- Gives screws a thread behind a thin plastic skin, under removable covers on a drone.
- Datum: the middle of one pair of M3 screws, 28 apart.
- Skin: 1 to 2 thick and slightly curved. The screws' ends reach 4.3 to 5.3 past its inner face.
- The access opening under a cover comes as near as 5.5 to the line through the two screws.
- Load: a servo hangs on some covers and pushes with up to 290 N, shared by four screws.
- The back cannot be reached once the skin is closed, and the covers come off often.
- 800 a year.

Loose nuts are out, as nobody can hold them behind a closed skin. One strip with both threads cannot turn. It is glued to the skin's inner face before the skin is closed, so it stays put when a cover is off; without the glue it would drop inside.

It is 6061-T6, 4 mm thick, which gives eight turns of M3 thread. Each screw carries about 75 N, far below what strips such a thread, so the depth serves repeated use more than strength. The shortest screw end still passes through the whole strip.

The strip is 38 x 10 mm. Its edge stays 0.5 mm clear of the access opening, and 5 mm of metal lies beyond each hole's centre at the ends. The corners are rounded by 2 mm. At 800 a year the blanks are cut by laser from sheet, and a jig sets both holes for drilling and tapping at 28 mm.

The model, in build123d:

```python
"""Nut strip."""

from collections import namedtuple
from build123d import *

COVER_SCREWS = (14, 41.5)
STRIP = (38, 10, 4)


def rod(d, at, way, length):
    return Solid.make_cylinder(d / 2, length, Plane(at, z_dir=way))


def point(place, x=0, y=0, z=0):
    return (place * Pos(x, y, z)).position


def heading(place, x=0, y=0, z=0):
    return point(place, x, y, z) - place.position


Drilling = namedtuple("Drilling", "d at way depth tapped flat reamed", defaults=(False, False, False))


def drill(holes):
    add([rod(h.d, h.at, h.way, h.depth) for h in holes], mode=Mode.SUBTRACT)


def through(place, d, spots=((0, 0),), above=5, below=5, **kind):
    """Holes down a frame's z axis."""
    return [Drilling(d, point(place, x, y, above), heading(place, z=-1), above + below, **kind) for x, y in spots]


def plate(face, thickness, holes=()):
    """A flat piece about its middle plane, with the holes that are drilled after cutting."""
    with BuildPart() as piece:
        extrude(face, thickness / 2, both=True)
        if holes:
            drill(holes)
    return piece.part


STRIP_HOLES = through(Location(), 3, [(-COVER_SCREWS[0], 0), (COVER_SCREWS[0], 0)], STRIP[2] / 2, STRIP[2] / 2, tapped=True)

with BuildSketch() as face:
    RectangleRounded(*STRIP[:2], 2)

result = plate(face.sketch, STRIP[2], STRIP_HOLES)
```
